Between a robot's last joint and its tool flange, this part must yield measurably under force and torque in all six directions. Heights are from the tool face; minus is toward the arm.

- Joint: a 67 mm spigot ends at −46.6, with eight radial M3 threads at −50.25. A 76 mm rubber ring presses on a shoulder at −46.9.
- Tool flange: rests at −17 on a hub 27 mm across, held by six M4 from behind on an 18 mm circle. Its skirt hangs round this part and must not touch it: 66 mm inside to −43.2, then 71.6 mm to −45.4. An O-ring, 67 × 1 mm, seals the gap: it lies on a step of this part at −44, and the skirt's step at −43.2 squeezes it to 0.8 mm.
- Overload: three 3 mm pins on a 53 mm circle hang from the flange to −24.
- A circuit board, 59 mm across, sits on three M3 posts on a 51 mm circle.
- A socket 8 mm across enters sideways at −36.
- Load: 50 N and up to 28 N m in use, 35 N m when the joint's brake slips.
- Foil shear gauges, 6 × 5 mm, do the reading.

To yield in every direction yet return exactly, the part needs one piece without joints in the load path. I turn a cup from 7075 and mill its floor into a hub on three spokes. The strong alloy allows slim spokes: at 35 N m I estimate 280 MPa against a yield of 503 MPa, still to be tested.

Each spoke is 6 mm wide and 7 mm thick, with room for a gauge on its face and one on its flank. Three spokes with two gauges each give six readings for six loads. Windows 6 mm wide run round the hub and along both sides of each spoke.

The pins enter 3.1 mm holes, so they have 0.05 mm all round. A common 3.4 mm hole would leave 0.2 mm, too much to save the spokes: a twist of 35 N m moves the pins about 0.03 mm and puts some 100 MPa on the spokes, so at 0.2 mm they would be near 700 MPa and have yielded. With 0.05 mm the pins touch near 60 N m, at some 170 MPa. Of the 0.05 mm, 35 N m uses 0.03 mm, so each pin needs as much on every side: 0.03 mm foil goes round all three while the flange's screws are tightened, and is then drawn out to the rear. The foil leaves 0.02 mm for errors of place, so I mill these holes, as a drill would wander, to within 0.01 mm of their places, and ask the flange's designer for the same at the pins. A tilt only slides the pins lengthwise; against that the spokes have just their own margin of 1.8.

The cup's outside is 65 mm, which leaves 0.5 mm to the flange's skirt. A 1 mm collar takes the rubber ring's push, so it never reaches the flange. The rear end is a sleeve for the spigot, with eight countersunk screws.

The model, in CadQuery:

```python
"""Sensor body. A cup whose hub hangs on three gauged spokes."""

import math
import cadquery as cq

WRIST_2 = 99.7
WRIST_3 = 99.6
EDGE = 0.3
PLAY = 0.02
CLEAR = {2: 2.2, 3: 3.4, 4: 4.5, 5: 5.3, 6: 6.6, 8: 8.5}
HEAD = {2: (3.8, 1.5), 2.5: (4.5, 2), 3: (5.5, 2.5), 4: (7, 3), 5: (8.5, 4), 6: (10, 5), 8: (13, 6)}  # ISO 4762: head, key
RING_WALL = 1.3
SPIGOT_R = 33.5
SLEEVE = 6.7
SLEEVE_SEAT = 0.3
WRIST_SCREWS = 8
SINK_D = 6.5
SMALL_RING_R = 38
SMALL_NECK = 47
SOCKET_Z = -36
TOOL_NECK = SMALL_NECK + WRIST_3 - WRIST_2
TOOL_FLOOR = -18
SOCKET_WAY = 10
SENSOR_COLLAR = 1  # takes the rubber ring's push and keeps it off the tool flange
SENSOR_R, SENSOR_ROOM_R, SENSOR_HUB_R, HUB_PCD, HUB_SINK = 32.5, 30, 13.5, 18, 2
SPOKES, SPOKE_Z, SPOKE, SPOKE_W, SPOKE_ROOT, SPOKE_END, WINDOW_W = (60, 180, 300), -26, 7, 6, 14, 28, 6
TOOL_POST_R = 25.5
TOOL_POSTS = (90, 210, 330)
STOP_PINS = (30, 150, 270)


def broken(corners):
    """The profile with each (r, z, chamfer) corner cut off."""
    points = []
    for k, corner in enumerate(corners):
        if len(corner) == 2:
            points.append(corner)
            continue
        r, z, size = corner
        for other in (corners[k - 1], corners[(k + 1) % len(corners)]):
            share = size / math.hypot(other[0] - r, other[1] - z)
            points.append((r + (other[0] - r) * share, z + (other[1] - z) * share))
    return points


def turned(corners):
    return cq.Workplane("XZ").polyline(broken(corners)).close().revolve(360, (0, 0), (0, 1))


def around(count, first=0):
    return [first + 360 * k / count for k in range(count)]


def countersunk(depth):
    """The hole for a countersunk M3, down from the origin."""
    r = CLEAR[3] / 2
    return turned([(0, 0.2), (SINK_D / 2 + 0.2, 0.2), (r, r - SINK_D / 2), (r, -depth), (0, -depth)])


SLEEVE_R = SMALL_RING_R - RING_WALL
WRIST_ANGLES = around(WRIST_SCREWS, 180 / WRIST_SCREWS)


def counterbore_of(m):
    return HEAD[m][0] + 0.5


TOOL_SEAT = SLEEVE_SEAT - TOOL_NECK
SENSOR_STEP_R, SENSOR_STEP = SPIGOT_R + 1.8, TOOL_SEAT + 2.6
SEAL_GAP = 0.8
HUB_TOP = TOOL_FLOOR + 1
STOP_PIN_R = 26.5
STOP_PIN_HOLE = 3.1  # 0.05 all round a 3 mm pin, which so stops a twist before the spokes yield
HUB_SCREWS = around(6, 30)


def sensor_profile():
    end, collar, top = -TOOL_NECK - SLEEVE, SENSOR_COLLAR - TOOL_NECK, SPOKE_Z + SPOKE
    return [(SPIGOT_R, end, EDGE), (SLEEVE_R, end), (SLEEVE_R, -TOOL_NECK), (SMALL_RING_R, -TOOL_NECK), (SMALL_RING_R, collar, EDGE), (SENSOR_STEP_R, collar),
            (SENSOR_STEP_R, SENSOR_STEP), (SPIGOT_R, SENSOR_STEP), (SPIGOT_R, SENSOR_STEP + SEAL_GAP / 2), (SENSOR_R, SENSOR_STEP + SEAL_GAP / 2),
            (SENSOR_R, top, 0.5), (SENSOR_HUB_R - PLAY, top), (SENSOR_HUB_R - PLAY, HUB_TOP, EDGE), (4, HUB_TOP), (4, SPOKE_Z), (SENSOR_ROOM_R, SPOKE_Z),
            (SENSOR_ROOM_R, TOOL_SEAT), (SPIGOT_R, TOOL_SEAT)]


def beside_spoke(x, y):
    """A point x along the spoke at -60 degrees and y to its side, and its mirror image beside the next spoke."""
    c, s = math.cos(math.radians(60)), math.sin(math.radians(60))
    px, py = x * c + y * s, y * c - x * s
    return (px, py), (px, -py)


def sensor_window():
    """A window about +x: in beside one spoke, round the hub, and out beside the next."""
    near, side, far = SPOKE_W / 2, (SPOKE_W + WINDOW_W) / 2, SPOKE_W / 2 + WINDOW_W
    r, outer_r = SPOKE_ROOT + WINDOW_W / 2, SPOKE_ROOT + WINDOW_W
    end, corner = SPOKE_END - WINDOW_W / 2, math.sqrt(r ** 2 - side ** 2)
    near_end, near_end_2 = beside_spoke(end, near)
    near_corner, near_corner_2 = beside_spoke(corner, near)
    root, root_2 = beside_spoke(corner * SPOKE_ROOT / r, side * SPOKE_ROOT / r)
    far_corner, far_corner_2 = beside_spoke(math.sqrt(outer_r ** 2 - far ** 2), far)
    far_end, far_end_2 = beside_spoke(end, far)
    return (
        cq.Workplane("XY", origin=(0, 0, SPOKE_Z))
        .moveTo(*near_end)
        .lineTo(*near_corner)
        .tangentArcPoint(root, relative=False)
        .threePointArc((SPOKE_ROOT, 0), root_2)
        .tangentArcPoint(near_corner_2, relative=False)
        .lineTo(*near_end_2)
        .tangentArcPoint(far_end_2, relative=False)
        .lineTo(*far_corner_2)
        .threePointArc((outer_r, 0), far_corner)
        .lineTo(*far_end)
        .tangentArcPoint(near_end, relative=False)
        .close()
        .extrude(SPOKE)
    )


part = turned(sensor_profile())

window = sensor_window()
for angle in SPOKES:
    part = part.cut(window.rotate((0, 0, 0), (0, 0, 1), angle + 60))

hub_face = cq.Workplane(cq.Plane(origin=(0, 0, SPOKE_Z), xDir=(1, 0, 0), normal=(0, 0, -1)))
part = (
    part.copyWorkplane(hub_face)
    .polarArray(HUB_PCD / 2, HUB_SCREWS[0], 360, len(HUB_SCREWS))
    .cboreHole(CLEAR[4], counterbore_of(4), HUB_SINK)
)

for r, angles, d in ((STOP_PIN_R, STOP_PINS, STOP_PIN_HOLE), (TOOL_POST_R, TOOL_POSTS, 3)):
    holes = (
        cq.Workplane("XY", origin=(0, 0, SPOKE_Z))
        .polarArray(r, angles[0], 360, len(angles))
        .circle(d / 2)
        .extrude(SPOKE)
    )
    part = part.cut(holes)

wrist_screw = (
    countersunk(5)
    .rotate((0, 0, 0), (0, 1, 0), 90)
    .translate((SLEEVE_R, 0, -TOOL_NECK - SLEEVE / 2))
)
for angle in WRIST_ANGLES:
    part = part.cut(wrist_screw.rotate((0, 0, 0), (0, 0, 1), angle))

socket = cq.Workplane("YZ", origin=(SENSOR_R, 0, SOCKET_Z)).circle(SOCKET_WAY / 2).extrude(4, both=True)
part = part.cut(socket)

result = part
```
